This is the minus contact for a AAA cell in a toy's plastic battery tray, three per toy and 180,000 a year. It is clamped to the tray's end wall under the head of a 2 mm rivet, 3.6 mm across and 0.6 mm high. With the longest cell in place, 3.2 mm remain between wall and cell.

It should press with roughly 5 to 7 N, so that the cell keeps contact when the toy is bumped, yet a child can still push the cell in. It carries 0.5 A, and 1.9 A for moments. Cells are changed often, and the contact must not rust or take a set.

I coil it from 0.5 mm music wire and plate it with nickel for contact and against rust. Plating can leave hydrogen in wire this hard, which then cracks under load, so the springs are baked at about 200 °C for some hours straight afterwards.

An eye of 1.35 mm mean radius goes round the rivet, so its head clamps the wire. From there the wire runs out to a flat base, half a turn of 3.4 mm radius, which lies on the wall. Four turns at 2.4 mm pitch then narrow to a flat tip of 2.2 mm radius on the cell's end.

It stands 10.1 mm free, so the longest cell presses it by 6.9 mm. With a mean coil diameter of 5.6 mm the rate is 78,500 x 0.5⁴/(8 x 5.6³ x 4) = 0.87 N/mm at first, which would give 6 N. But the widest turn would then have to close by 2.7 mm, and it lies on its neighbour after 2. So the two wide turns go solid and take up 4 mm, and the two narrow ones, 5 mm in mean diameter, take the other 2.9 at 78,500 x 0.5⁴/(8 x 5³ x 2) = 2.45 N/mm. That gives the longest cell 7.1 N. The shortest, 43.3 mm against 44.5, leaves 4.4 mm; only the widest turn is solid then, and the other three give 3.7 x 1.37 = 5.1 N. That is roughly the 5 to 7 asked for. A pitch of 2.5 mm would give the longest cell 7.6 N, which is 0.6 over the 7 that a child should have to push against, and one of 2.3 mm would leave the shortest only 4.7 N.

The widest turn that is still free sees about 810 MPa in shear, or 910 with its curvature. Music wire this thin takes that without setting much, but there is little to spare.

The cone lets the turns nest in part, as each steps in by 0.3 mm. Where base and tip overlap, six wires lie on each other, so it closes to about 2.7 mm, 0.5 inside the 3.2.

The model, in build123d:

```python
"""Cell spring. Stands free on z = 0; the longest cell presses it from 10.1 down to 3.2, with about 7.1 N."""

import math
from build123d import *

SPRING_WIRE, SPRING_EYE_R, SPRING_BASE_R, SPRING_TIP_R, SPRING_PITCH, SPRING_TURNS = 0.5, 1.35, 3.4, 2.2, 2.4, 4


def polar(radius, angle):
    return radius * math.cos(math.radians(angle)), radius * math.sin(math.radians(angle))


def spring_coils():
    """The cell spring from its eye on, as arcs of (degrees, radius, pitch): eye, way out, base coil, cone, tip."""
    step = (SPRING_BASE_R - SPRING_TIP_R) / (2 * SPRING_TURNS)
    cone = [(180, SPRING_BASE_R - (k + 0.5) * step, SPRING_PITCH) for k in range(2 * SPRING_TURNS)]
    return [(270, SPRING_EYE_R, 0), (180, (SPRING_EYE_R + SPRING_BASE_R) / 2, 0), (180, SPRING_BASE_R, 0), *cone, (270, SPRING_TIP_R, 0)]


angle, at = 90, Vector(0, SPRING_EYE_R, SPRING_WIRE / 2)
points = [at]
for sweep_angle, radius, pitch in spring_coils():
    centre = at - Vector(*polar(radius, angle))
    points += [centre + Vector(*polar(radius, angle + a), pitch * a / 360) for a in range(30, sweep_angle + 1, 30)]
    angle, at = angle + sweep_angle, points[-1]
with BuildPart() as spring:
    with BuildLine():
        path = Spline(*points)
    with BuildSketch(Plane(path @ 0, z_dir=path % 0)):
        Circle(SPRING_WIRE / 2)
    sweep(path=path)

result = spring.part
```
